The lifter of our one-pound robot ends in a scoop that slides under the opponent. Please design it; we make 600 a year.

It lies on the sloping front faces of two arms. Measure along those faces from their upper end, where the arms are cranked. The arms are 6 mm thick, centred 21 mm each side of the middle, and end at 44 mm. Each has 6-32 threads at 10 and 35.4 mm. With the lifter down, the faces lean 45° to the arena floor and their line meets it at 65.9 mm. The scoop's front edge must come within 1 mm of the floor without digging in, and no other part of it may touch.

It lifts 4.5 N at the edge. The hard case is a ram, 100 N straight back against that edge.

A thin edge that meets steel and floor wants stainless, so I use 0.91 mm 304, laser-cut and bent on the brake. At 65.5 mm long its edge rides 0.3 mm above the floor.

The ram decides the shape. If the floor gives no help, it is 100 × sin 45° = 71 N across the sheet, acting 21.5 mm beyond the arms' ends: 1,500 N mm. A flat strip 49.8 mm wide has only 6.9 mm³ there and would see 220 MPa, about its yield. I bend a 9.5 mm wing down by 45° along each side. That makes the section some 8 mm deep where the arms stop, for little weight.

The wings start 24.9 mm from the middle, just outside the arms. Their front corners are cut back by 8 mm. Left square, they would reach about 2.5 mm below the floor. The front edge narrows to 44 mm. Four 3.8 mm holes take the screws.

CAD program (CadQuery, mm):

```python
"""Scoop. Drawn face down: the wings bend toward the arms."""

import math

import cadquery as cq

NO6 = dict(d=3.5, pitch=0.794, core=2.7, clear=3.8)  # 6-32
BAR_L = 36
ARM_T = 6
SCOOP_T, SCOOP_BEND_R = 0.91, 1
SCOOP_L, SCOOP_FLAT_Y, SCOOP_EDGE_Y = 65.5, 24.9, 22  # length; half widths between the wings and at the front edge
WING_ANGLE, WING_W, WING_L = 45, 9.5, 54.5
WING_ROOT_L, WING_CORNER_R = 62.5, 1
SCOOP_SCREWS = (10, 35.4)  # from the crank
ARM_Y = BAR_L / 2 + ARM_T / 2
SIDES = (-1, 1)  # the robot's left and right, as the scoop is drawn face down

SCOOP_FLAT = [(0, -SCOOP_FLAT_Y), (WING_ROOT_L, -SCOOP_FLAT_Y), (SCOOP_L, -SCOOP_EDGE_Y), (SCOOP_L, SCOOP_EDGE_Y), (WING_ROOT_L, SCOOP_FLAT_Y), (0, SCOOP_FLAT_Y)]
SCOOP_HOLES = [(x, s * ARM_Y) for x in SCOOP_SCREWS for s in SIDES]
WING = [(0, 0), (WING_ROOT_L, 0), (WING_L, WING_W), (0, WING_W)]

# The curved strip along the wing's root, and the plane of the wing beyond it
outer_r = SCOOP_BEND_R + SCOOP_T
strip = (
    cq.Workplane("XZ", origin=(0, SCOOP_FLAT_Y, 0))
    .rect(WING_ROOT_L, SCOOP_T, centered=False)
    .revolve(WING_ANGLE, (0, outer_r), (1, outer_r))
)
sin_a, cos_a = math.sin(math.radians(WING_ANGLE)), math.cos(math.radians(WING_ANGLE))
wing_plane = cq.Plane(
    origin=(0, SCOOP_FLAT_Y + outer_r * sin_a, outer_r * (1 - cos_a)),
    xDir=(1, 0, 0),
    normal=(0, -sin_a, cos_a),
)

wing_blank = cq.Sketch().polygon(WING + WING[:1]).vertices(">Y").fillet(WING_CORNER_R)
wing = cq.Workplane(wing_plane).placeSketch(wing_blank).extrude(SCOOP_T).union(strip)

scoop = (
    cq.Workplane("XY")
    .polyline(SCOOP_FLAT)
    .close()
    .pushPoints(SCOOP_HOLES)
    .circle(NO6["clear"] / 2)
    .extrude(SCOOP_T)
    .union(wing)
    .union(wing.mirror("XZ"))
)

result = scoop
```
